The last gear of a robot vacuum's brush drive must also couple to the brush, which owners take out for cleaning. Axial positions run from the gear's brush-side tooth face, positive away from the brush.

- Mating pinion: nylon, 17 teeth, module 0.8, 20 degrees, profile shift +0.3, from 0 to 6; centre distance 19.2 mm; ratio 31:17.
- Close by: a wheel of 30.8 mm diameter, in one piece with the pinion, from 6 to 10.6; the brush's flange at -5.7, with a felt ring of 12.2 mm bore that surrounds the hub's end and keeps out hair.
- Bearings: a sintered bush of 12 mm bore from -0.3 to -3.3, and a plain 5.16 mm bore in the lid from 10.9 to 13.8.
- The brush ends in a plastic square, 5.9 mm across with rounded corners, reaching to +0.9. It enters and leaves by a 5.8 mm sideways slide, without tools.
- 1,200 rpm; 0.16 N m when jammed.
- Greased gears; hair and dust at the brush end.

Volume: 100,000 a year.

One acetal moulding serves as gear, journal and coupling, so no separate driver has to be fixed to a shaft. Acetal slides well in the bush and makes an unlike pair with the nylon pinion.

The gear has 31 teeth with a shift of -0.3, which keeps the centre distance at 19.2 mm. A jam puts 160 / 12.4 = 13 N on a tooth, about 9 MPa over the 5 mm width.

The hub is 11.9 mm in diameter and 4.5 mm long. It passes through the bush and holds a square socket, 6.2 mm across and 5.8 mm deep. The brush engages over 5.4 mm, so the 5.8 mm slide frees it. Nearly 1.8 mm of wall remains at the socket's corners.

On the other side a stub steps down to 5 mm and runs in the lid, so the gear is held at both ends. A ring-shaped recess and a bore in the stub keep the sections even, so that the teeth stay round as they cool.

CAD program (build123d, mm):

```python
"""Socket gear. Its hub runs in the case's bush and takes the brush's square end."""

import math
from build123d import *

DRAFT = 0.6
SHIFT, BACKLASH = 0.3, 0.06
ROLLER_TRAIN_ANGLE = 50
ROLLER_STAGES = ((0.6, 14, 50), (0.8, 17, 31))  # 6.5 to 1
ROLLER_TRAIN_WIDTH = 10.6
SOCKET_LENGTH = 4.5
ROLLER_TURN = 25


def polar(r, angle, centre=(0, 0)):
    return centre[0] + r * math.cos(math.radians(angle)), centre[1] + r * math.sin(math.radians(angle))


def disc(r, *spots):
    with BuildSketch() as s:
        with Locations(*(spots or [(0, 0)])):
            Circle(r)
    return s.sketch


def rect(x0, x1, y0, y1, r=0):
    with BuildSketch() as s:
        with Locations(((x0 + x1) / 2, (y0 + y1) / 2)):
            RectangleRounded(abs(x1 - x0), abs(y1 - y0), r) if r else Rectangle(abs(x1 - x0), abs(y1 - y0))
    return s.sketch


def outline(*points):
    """A closed outline. A point (x, y, "arc") lies on the arc from the point before it to the one after."""
    runs = zip(points, points[1:] + points[:1], points[2:] + points[:2])
    edges = [Edge.make_three_point_arc(a, b[:2], c) if len(b) == 3 else Edge.make_line(a, b) for a, b, c in runs if len(a) == 2]
    with BuildSketch() as s:
        make_face(edges)
    return s.sketch


def turned(sketch, angle):
    return Rot(0, 0, angle) * sketch


def teeth(module, count, shift, pinion):
    """Involute teeth of 20 degrees. A pinion has a tooth toward +x, a wheel a gap toward -x."""
    pressure, pitch = math.radians(20), module * count / 2
    base, tip, root = pitch * math.cos(pressure), pitch + module * (1 + shift), pitch - module * (1.25 - shift)

    def half(r):
        roll = math.acos(min(1, base / r))
        return math.degrees((math.pi / 2 + 2 * shift * math.tan(pressure) - BACKLASH / module) / count + math.tan(pressure) - pressure - math.tan(roll) + roll)

    points, mid = [], (max(base, root) + tip) / 2
    for k in range(count):
        a = (0 if pinion else 180 + 180 / count) + 360 * k / count
        points += [polar(root, a - half(root)), (*polar(mid, a - half(mid)), "arc"), polar(tip, a - half(tip)),
                   polar(tip, a + half(tip)), (*polar(mid, a + half(mid)), "arc"), polar(root, a + half(root))]
    return outline(*points)


PLANES = {"X": Plane.YZ, "Y": Plane.XZ, "Z": Plane.XY}
WAYS = {"X": Vector(1, 0, 0), "Y": Vector(0, 1, 0), "Z": Vector(0, 0, 1)}
CORED = []  # each pocket with the side that it opens to: the way its steel leaves the mould


def prism(sketch, start, end, draft=DRAFT, along="Z"):
    """The sketch extruded from start to end along an axis, narrowing toward the end."""
    way, origin = WAYS[along] * math.copysign(1, end - start), WAYS[along] * start
    solids = extrude(Pos(origin) * (PLANES[along] * sketch), abs(end - start), dir=way, mode=Mode.PRIVATE).solids()
    if draft:
        solids = [s.draft([f for f in s.faces() if abs(f.normal_at().dot(way)) < 0.5], Plane(origin, z_dir=way), draft) for s in solids]
    return Part(solids)


def core_out(room, opens):
    add(room, mode=Mode.SUBTRACT)
    CORED.append((opens, room))


def pad(sketch, start, end, draft=DRAFT, along="Z"):
    add(prism(sketch, start, end, draft, along))


def pocket(sketch, start, end, draft=DRAFT, along="Z", opens=None):
    core_out(prism(sketch, start, end, draft, along), opens or ("+" if start > end else "-") + along)


def square_end(across):
    return turned(rect(-across / 2, across / 2, -across / 2, across / 2, 0.5), 45)


module, _, count = ROLLER_STAGES[1]
with BuildPart() as p:
    pad(teeth(module, count, -SHIFT, False), 0, 5, 0)
    pad(disc(5.95), 0, -SOCKET_LENGTH, 0.5)
    pad(disc(3.5), 5, ROLLER_TRAIN_WIDTH)
    pad(disc(2.5), ROLLER_TRAIN_WIDTH, 13.5, 0)
    pocket(disc(9.4) - disc(3.5), 5, 2.7, 0)
    pocket(turned(square_end(6.2), ROLLER_TRAIN_ANGLE - ROLLER_TURN), -SOCKET_LENGTH, 1.3)
    pocket(disc(1.3), 13.5, 3.3)

result = p.part
```
